- The right side of a robot's body, removable from outside. Three a year.
- Datum: the deck's top, z = 0; x forward from the base's middle, y from the centreline, right negative.
- Roof: underside at z = 320, overhanging the body by 2 mm, with corners R58; the body runs from x = -200 to 240 and to y = -162.
- Front panel: its edge at y = -100 has a flange turned back, with 4.5 mm holes at x = 228, z = 55, 181 and 306.
- Rear door: lies over the panel from y = -100 to -80. M4 screws at y = -90, z = 25, 160 and 295; only the outer two have nuts behind.
- Frame: an M4 thread at x = 39, z = 291.
- Handle: 15 mm bar ends at x = -95 and 88, z = 29, on a plate behind the panel that comes off with it. The plate has an M4 thread at x = 39, z = 28, and is held to the frame by screws below the bar ends.
- A scanner needs a clear view below z = 42 from x = 131 forward.
- Air inlet: at least 1,500 mm², near the rear.

One 1.5 mm sheet of 5052 wraps the side and both corners. Three a year can't pay for a press tool, so the corners are rolled, to R56 under the roof's R58.

The front edge turns back in a 20 mm flange with three 4 mm holes for pins. These slide sideways into the front panel's flange, so no screw shows there. The rear edge runs on to y = -80 behind the door. Its middle hole takes a clinch nut, as nothing stands behind it; the outer two are clearance holes.

The handle slots are 19 mm wide and open at the foot, so the handle goes in from below and its screws stay in reach. The front corner is cut away up to z = 42 for the scanner. Three slanted slots of 66 × 10 mm in the rear corner give about 1,900 mm² of inlet.

Foot, slots and openings are ground to a small chamfer before powder coating, because hands meet them.

CAD program (CadQuery, mm):

```python
"""Right panel.

z = 0 is the panel's foot, 1 mm above the deck's top. The heights below are counted from the floor, which lies 160 mm under the deck's top.
"""

import cadquery as cq

THIN = 1.5
CLEAR = {3: 3.4, 4: 4.5, 5: 5.5, 6: 6.6}
CLINCH_HOLE = {3: 4.2, 4: 5.4, 5: 6.4}
COVER_GAP = 0.5  # between a cover and the plate above it
BODY_REAR, BODY_FRONT, BODY_W, BODY_R = -200, 240, 324, 56
BODY_Z = 161
BODY_TOP = 480
GAP_X, GAP_Z, FRONT_W = 131, 202, 200
FLANGE = 20
FLANGE_HOLE = 12
FLANGE_Z = (215, 341, 466)
PIN_D = 4
DOOR_W = 200
DOOR_LAP = 20
DOOR_Z = (185, 320, 455)
VENT_Z, VENT_L, VENT_W, VENT_TURN, VENT_SLANT = (272, 328, 384), 66, 10, 40, 45
HANDLE_X = (-95, 88)
HANDLE_SLOT = 19
HANDLE_SLOT_TOP = 203
SIDE_SCREW_Z = (188, 451)
POST_X = (-132, 39)


def front_view(x, bottom=0):
    """A plane across the robot, drawn in y and height; the piece's z = 0 lies at that bottom height."""
    return cq.Workplane("YZ", origin=(x, 0, -bottom))


def side_view(y, bottom=0):
    """A plane along the robot, drawn in x and height."""
    return cq.Workplane("XZ", origin=(0, y, -bottom))


def vent_slot():
    """A slanted slot, square to the wall of a corner that is rolled about z; it faces -y."""
    slot = side_view(0).slot2D(VENT_L, VENT_W, VENT_SLANT).extrude(2 * BODY_R)
    wall = cq.Workplane("XY").cylinder(2 * VENT_L, BODY_R + 0.5).faces("%CYLINDER")
    patch = wall.val().intersect(slot.val()).Faces()[0]
    shell = patch.thicken(-(THIN + 1)).Shells()[0]
    return cq.Workplane(obj=cq.Solid.makeSolid(shell))


y, r, front = -BODY_W / 2, BODY_R - THIN, -FRONT_W / 2
door_edge = DOOR_LAP - DOOR_W / 2
bend = 2 * THIN  # outside radius of the flange's bend

part = (
    cq.Workplane("XY")
    # outside face
    .moveTo(BODY_REAR, door_edge)
    .lineTo(BODY_REAR, y + BODY_R)
    .tangentArcPoint((BODY_REAR + BODY_R, y), relative=False)
    .lineTo(BODY_FRONT - BODY_R, y)
    .tangentArcPoint((BODY_FRONT, y + BODY_R), relative=False)
    .lineTo(BODY_FRONT, front - bend)
    .tangentArcPoint((BODY_FRONT - bend, front), relative=False)
    .lineTo(BODY_FRONT - FLANGE, front)
    # inside face
    .lineTo(BODY_FRONT - FLANGE, front - THIN)
    .lineTo(BODY_FRONT - bend, front - THIN)
    .tangentArcPoint((BODY_FRONT - THIN, front - bend), relative=False)
    .lineTo(BODY_FRONT - THIN, y + THIN + r)
    .tangentArcPoint((BODY_FRONT - BODY_R, y + THIN), relative=False)
    .lineTo(BODY_REAR + BODY_R, y + THIN)
    .tangentArcPoint((BODY_REAR + THIN, y + BODY_R), relative=False)
    .lineTo(BODY_REAR + THIN, door_edge)
    .close()
    .extrude(BODY_TOP - COVER_GAP - BODY_Z)
)

gap = (
    side_view(0, BODY_Z)
    .moveTo((GAP_X + BODY_FRONT + 10) / 2, (BODY_Z - 10 + GAP_Z) / 2)
    .rect(BODY_FRONT + 10 - GAP_X, GAP_Z - BODY_Z + 10)
    .extrude(-y)
    .edges("|Y")
    .fillet(5)
)
handles = (
    side_view(0, BODY_Z)
    .pushPoints([(x, BODY_Z) for x in HANDLE_X])
    .slot2D(2 * (HANDLE_SLOT_TOP - BODY_Z), HANDLE_SLOT, 90)
    .extrude(-y)
)
side_screws = (
    side_view(0, BODY_Z)
    .pushPoints([(POST_X[1], z) for z in SIDE_SCREW_Z])
    .circle((CLEAR[4] + 0.5) / 2)
    .extrude(-y)
)
part = part.cut(gap).cut(handles).cut(side_screws)

flange_holes = (
    side_view(front, BODY_Z)
    .pushPoints([(BODY_FRONT - FLANGE_HOLE, z) for z in FLANGE_Z])
    .circle(PIN_D / 2)
    .extrude(THIN)
)
part = part.cut(flange_holes)

door_x = -(DOOR_W - DOOR_LAP) / 2
middle_screw = (
    front_view(BODY_REAR, BODY_Z)
    .pushPoints([(door_x, DOOR_Z[1])])
    .circle(CLINCH_HOLE[4] / 2)
    .extrude(THIN)
)
stayed_screws = (
    front_view(BODY_REAR, BODY_Z)
    .pushPoints([(door_x, DOOR_Z[0]), (door_x, DOOR_Z[2])])
    .circle((CLEAR[4] + 0.5) / 2)
    .extrude(THIN)
)
part = part.cut(middle_screw).cut(stayed_screws)

vent = vent_slot().rotate((0, 0, 0), (0, 0, 1), -VENT_TURN)
for z in VENT_Z:
    part = part.cut(vent.translate((BODY_REAR + BODY_R, y + BODY_R, z - BODY_Z)))

result = part
```
